- Holds a photoelectric switch on a sensor hood and lets a fitter set its beam level on site.
- Datum: a 4.5 mm pivot hole in a fixed upright bracket; x forward along the beam.
- The bracket also has an upright slot, 4.5 mm wide and 8.5 long, at x = 22. Screws are M4 × 10, put in from the bracket's outer side; the bracket is 3 mm thick.
- Beam axis: level with the pivot, 25 mm inward from the bracket's inner face.
- Switch: M18 × 1 barrel, 60 mm long, 60 g, with two nuts 24 mm across flats and 4 thick. Its cable leaves at the back.
- The hood's roof is 27 mm below the beam.
- Setting range: about 5 degrees up or down. One person, one key, no loose nuts.
- 40 a year.

Setting the beam means turning the switch about the pivot and clamping it through the slot. The slot allows 2 mm each way at 22 mm, or 5.2 degrees.

An L from one strip of 3 mm S235, 32 mm wide, laser cut with one bend, does this. The long leg lies against the bracket. It has two 5.4 mm holes, 22 mm apart, for M4 clinch nuts, so both screws are worked from outside with one key and nothing can drop.

The short leg stands across the beam, 16 to 19 mm behind the pivot, with an 18.5 mm hole for the barrel. Its centre is 22 mm from the long leg's inner face, so a nut, 14 mm to its corners, turns with 8 mm to spare. The strip's width covers the nut and leaves 11 mm to the roof, enough for the tilt. The free corners are rounded by 3 mm, and the holder is powder coated.

CAD program (FreeCAD, mm):

```python
"""Eye holder.

The origin lies on the beam's axis, at the short leg's back face. Here x runs backward, against the brief's x: the pivot is at x = -19, the slot's screw at x = -41.
"""

import math

import FreeCAD as App
import Part
from FreeCAD import Vector

CLINCH_HOLE = {4: 5.4, 5: 6.4, 6: 8.7}
STRIP_CORNER = 3  # on the free corners of bent brackets
BRACKET_T = 3
EYE_D = 18
HOLDER_W = 32
HOLDER_SIDE = 22
TILT_SCREWS = (-19, -41)
HOLDER_PATH = [(-BRACKET_T / 2, -17), (-BRACKET_T / 2, HOLDER_SIDE + BRACKET_T / 2), (-50, HOLDER_SIDE + BRACKET_T / 2)]
BACK = Vector(1, 0, 0)
NEAR = Vector(0, -1, 0)


def bore(shape, points, way, d, depth):
    """Plain holes that start at points on the face which looks along way."""
    return shape.cut([Part.makeCylinder(d / 2, depth, p, -way) for p in points])


def folded(path, t, z):
    """The section of a strip with one square bend, from its middle line; the inner radius is one thickness."""
    (x, foot), (_, y), (tip, _) = path
    centre = Vector(x - 1.5 * t, y - 1.5 * t, z)
    diagonal = Vector(math.sqrt(0.5), math.sqrt(0.5), 0)

    outer_foot = Vector(x + t / 2, foot, z)
    outer_start = centre + Vector(2 * t, 0, 0)
    outer_end = centre + Vector(0, 2 * t, 0)
    outer_tip = Vector(tip, y + t / 2, z)
    inner_tip = Vector(tip, y - t / 2, z)
    inner_end = centre + Vector(0, t, 0)
    inner_start = centre + Vector(t, 0, 0)
    inner_foot = Vector(x - t / 2, foot, z)

    curves = [
        Part.LineSegment(outer_foot, outer_start),
        Part.Arc(outer_start, centre + diagonal * (2 * t), outer_end),
        Part.LineSegment(outer_end, outer_tip),
        Part.LineSegment(outer_tip, inner_tip),
        Part.LineSegment(inner_tip, inner_end),
        Part.Arc(inner_end, centre + diagonal * t, inner_start),
        Part.LineSegment(inner_start, inner_foot),
        Part.LineSegment(inner_foot, outer_foot),
    ]
    return Part.Face(Part.Wire([c.toShape() for c in curves]))


def bent_strip(path, t, width):
    """A folded strip, as wide on each side of the XY plane, with its free corners rounded."""
    corners = [Vector(*p, side * width / 2) for p in (path[0], path[-1]) for side in (-1, 1)]
    strip = folded(path, t, -width / 2).extrude(Vector(0, 0, width))
    edges = [min(strip.Edges, key=lambda e: e.CenterOfMass.distanceToPoint(p)) for p in corners]
    return strip.makeFillet(STRIP_CORNER, edges)


HOLDER_NUTS = [Vector(x, HOLDER_SIDE, 0) for x in TILT_SCREWS]

holder = bent_strip(HOLDER_PATH, BRACKET_T, HOLDER_W)
holder = bore(holder, [Vector(0, 0, 0)], BACK, EYE_D + 0.5, BRACKET_T)
holder = bore(holder, HOLDER_NUTS, NEAR, CLINCH_HOLE[4], BRACKET_T)

result = holder
Part.show(result)
```
